Forty of these a year join gearmotor shafts to the wheels of an indoor cart. All distances run outward from the gearbox face. A 12 mm boss ends at 6 mm. The 6 mm shaft ends at 21 mm, and its last 12 mm has a flat that leaves 5.5 mm. The wheel has a hexagonal socket, 12.1 mm across flats and 6 mm deep, with its bottom at 36.5 mm; an M4 × 16 screw comes in through a 5 mm web and a 0.8 mm washer. The wheel's middle plane lies at 53 mm and the tyre's inner edge at 21 mm. The wheel carries up to 87 N, and the drive gives 2.5 N m in either direction. The joint has to come apart with ordinary keys.

The socket calls for a 12 mm hexagon, so I start from hexagon bar in free-cutting brass and turn away what isn't needed. Only the outer 8 mm keeps its flats; the rest is round, 11.8 mm across.

At 30 mm long, the hub reaches from the socket's bottom to 0.5 mm short of the gearbox boss. A 6 mm reamed bore, 16 mm deep, takes 14.5 mm of shaft. Two M3 set screws, 5 and 11 mm from the inner end, both land on the flat, so torque doesn't depend on friction alone. They also lie inboard of the tyre's edge, where a key can reach them.

The outer 14 mm is threaded M4, and the wheel screw uses about 10 mm of it. At the shaft's end, 87 N on a 32 mm lever bends the brass ring by 2,800 / 150 = 19 MPa, which is low for brass.

The part in CadQuery (millimetres):

```python
"""Hub; z = 0 is its inner end, 6.5 mm out from the gearbox face, and +z runs outward."""

import math

import cadquery as cq

SHAFT_D = 6
HUB_L = 30
HUB_D = 11.8
HUB_HEX = 12
HUB_HEX_L = 8
HUB_BORE_L = 16
HUB_CHAMFER = 0.5
HUB_SETS = (5, 11)
SET_D = 3
HUB_CORNER = 7.2  # radius that clears the hexagon's corners


def half_section(*points):
    """A section of (radius, z) points, to be revolved about z."""
    return cq.Workplane("XZ").polyline(points).close()


def hexagon(across_flats, z=0):
    return cq.Workplane("XY", origin=(0, 0, z)).polygon(6, across_flats / math.cos(math.pi / 6))


corner, shoulder = HUB_CORNER, HUB_L - HUB_HEX_L
turned = half_section(
    (0, 0),
    (HUB_D / 2 - HUB_CHAMFER, 0),
    (HUB_D / 2, HUB_CHAMFER),
    (HUB_D / 2, shoulder - (corner - HUB_D / 2)),
    (corner, shoulder),
    (corner, HUB_L - (corner - HUB_D / 2)),
    (HUB_D / 2, HUB_L),
    (0, HUB_L),
).revolve(360, (0, 0), (0, 1))

hub = hexagon(HUB_HEX).extrude(HUB_L).intersect(turned)
hub = hub.faces("<Z").workplane().cskHole(SHAFT_D, SHAFT_D + 2 * HUB_CHAMFER, 90, HUB_BORE_L)
hub = hub.faces(">Z").workplane().cskHole(4, 4 + 2 * HUB_CHAMFER, 90, HUB_L - HUB_BORE_L)  # M4 for the wheel screw
set_holes = cq.Workplane("ZX").pushPoints([(z, 0) for z in HUB_SETS]).circle(SET_D / 2).extrude(HUB_D)
hub = hub.cut(set_holes)  # M3 for the set screws

result = hub
```
